- Gives a motor's rear bearing a seat that keeps its fit when the aluminium round it gets hot.
- Datum: the front face of liner and bearing.
- Bearing: outer ring 34.989 to 35.000 mm, 11 mm wide. It must slide lengthwise under a 180 N spring, without rattling.
- Behind it, in the same bore, lies that spring, 2.1 mm high when fitted.
- Bracket: die-cast aluminium A380, seat 39 H6, 13.1 mm deep, in a ribbed boss 44 mm across at its mouth.
- Load: 101 N radial, from a shaft at up to 4500 rpm.
- Temperature: 20 to 106 °C. The liner may not come loose.
- Needed: 20,000 a year.

Steel grows with the bearing's own ring, so heat opens the sliding fit by only about 0.01 mm, where bare aluminium would open it by 0.03 mm. Mild steel S235 is enough, since the ring creeps lengthwise and doesn't turn. The liner is turned and parted from tube, then ground outside; its bore is finished in the bracket.

A380 grows by 21.8e-6 per K and steel by 12e-6, so over an 86 K rise the aluminium seat outgrows the liner by 39 x 9.8e-6 x 86 = 0.033 mm. The outside is therefore 39.06 h5, which is 0.033 to 0.060 mm tight when cold. At the loosest limit no press remains hot, and a liner that is only pressed in can come loose. Both diameters need these close grades, and the liner is also bonded into its seat, with an anaerobic retaining compound rated for 150 °C that is kept out of the bore. The bond covers 39 x 3.14 x 12.3, or about 1500 mm2. Even if the spring's whole 180 N pulled at it, it would bear only 0.12 N/mm2, and such compounds hold several N/mm2 at 106 °C.

Pressing in closes the bore, and the boss's ribs make it close unevenly. I estimate that it closes by 0.3 of the press, or 0.010 to 0.018 mm. A bore ground loose beforehand, to 35.04 H5, would leave 0.022 to 0.052 mm of play once fitted. Hot, the press eases and the bore opens again, to 0.062 mm of play at the most. A usual sliding seat, 35 H7, leaves 0.036 mm at the most, so the bearing could rattle. The liner is therefore made with a bore of 34.8 mm, and bored out to 35 H6 once it is pressed and bonded in; the program draws it bored out. That leaves 0 to 0.027 mm cold and about 0.01 mm more hot, so 0.037 mm at the most, about as much as the usual seat; the play is to be measured on first parts, cold and at 106 °C. I ask the bracket's designer to add this boring, centred on the spigot that enters the motor's housing.

The length of 13.1 mm houses bearing and spring together. Edges broken by 0.4 mm lead both fits in. Those of the 34.8 mm bore are turned 0.5 mm wide, so that boring leaves 0.4 mm, and the tool runs out in the rear one.

CAD program (CadQuery, mm):

```python
"""Bearing liner."""

import cadquery as cq

LEAD_IN = 0.4
REAR_BEARING = (15, 35, 11, 21.4)  # 6202: bore, outside, width, inner ring's outside
LINER_D, LINER_TIGHT = 39, 0.06  # the rear bearing slides in a steel liner, which keeps its fit when the bracket is hot; it is pressed and bonded in
LINER_BORE = REAR_BEARING[1]  # H6, as bored out in the bracket; the liner goes in with a bore of 34.8
WAVE_HIGH = 2.1
LINER_L = REAR_BEARING[2] + WAVE_HIGH


def ring(bore, outside, length, edge):
    """A ring with all four edges broken."""
    return (
        cq.Workplane("XY")
        .circle(outside / 2)
        .circle(bore / 2)
        .extrude(length)
        .faces("<Z or >Z")
        .edges()
        .chamfer(edge)
    )


liner = ring(LINER_BORE, LINER_D + LINER_TIGHT, LINER_L, LEAD_IN)

result = liner
```
